Each suction cup on our glass lifter sits on a holder that slides along a 50 mm square bar with 8 mm corners. Design the body of that holder.

A 35 mm round guide tube for the cup's stem is attached along one flat side, square to the bar. An M10 knob with a 7 mm point works through one corner, at mid-length: it drops into holes in the bar and presses the holder tight. The knob's thread is in a separate boss outside the corner.

The cup can load the holder with 3.9 kN across the bar, up to 155 mm ahead of the bar's axis. Crews move the holders by hand, in gloves, in the wet, so it must slide freely when the knob is loose. Six per lifter, 360 a year.

Free sliding and a tight grip come from the same clearance. A 60 × 60 × 4 mm square tube is 52 mm inside, so it nominally runs on the 50 mm bar with 2 mm to spare, enough for plating and a little dirt. Ordinary welded tube can use that up: 0.6 mm under size outside and 0.4 mm over in each wall, it is 50.6 mm inside, while the bar may measure 50.5 mm. The tube's own seam also leaves a bead inside, often 1 mm high or more. So the tube must be ordered with its inside bead removed, and a 51 mm square gauge with 8 mm corners must pass through every sleeve after welding. The knob pushes on a corner and drives the bar into the opposite one, which takes up the play in both directions at once.

The load twists the holder with 3.9 × 0.155 = 0.6 kN m. If one pair of the bar's 34 mm flats took it all, that would be 18 kN, or about 200 N/mm over a length of 90 mm. That is why I don't go shorter.

A 10.5 mm hole through the corner, at mid-length, lets the knob's M10 stud pass. The flat sides stay plain for the guide tube.

S355 tube with its inside bead removed, sawn to length, drilled once, then welded, gauged and zinc plated.

CAD program (build123d, mm):

```python
"""Holder sleeve."""

import math
from build123d import *

SLEEVE = 60
TUBE_WALL = 4
TUBE_R = 8
HOLDER_LONG = 90
UP = (0, 0, 1)
UNDER_FACE = (Align.CENTER, Align.CENTER, Align.MAX)


def polar(radius, degrees, centre=(0, 0)):
    return centre[0] + radius * math.cos(math.radians(degrees)), centre[1] + radius * math.sin(math.radians(degrees))


def at(point, way=UP):
    """The place at a point whose z points that way."""
    return Plane(point, z_dir=way).location


def drilled(d, depth, *mouths):
    with Locations(*mouths):
        Cylinder(d / 2, depth, align=UNDER_FACE, mode=Mode.SUBTRACT)


def square_tube(size, wall=TUBE_WALL, radius=TUBE_R):
    with BuildSketch() as section:
        RectangleRounded(size, size, radius)
        RectangleRounded(size - 2 * wall, size - 2 * wall, radius - wall, mode=Mode.SUBTRACT)
    return section.sketch


SLEEVE_CORNER = SLEEVE / math.sqrt(2) - TUBE_R * (math.sqrt(2) - 1)

section = square_tube(SLEEVE)
with BuildPart() as sleeve:
    extrude(section, amount=HOLDER_LONG / 2, both=True)
    drilled(10.5, 12, at((*polar(SLEEVE_CORNER, 225), 0), (-1, -1, 0)))

result = sleeve.part
```
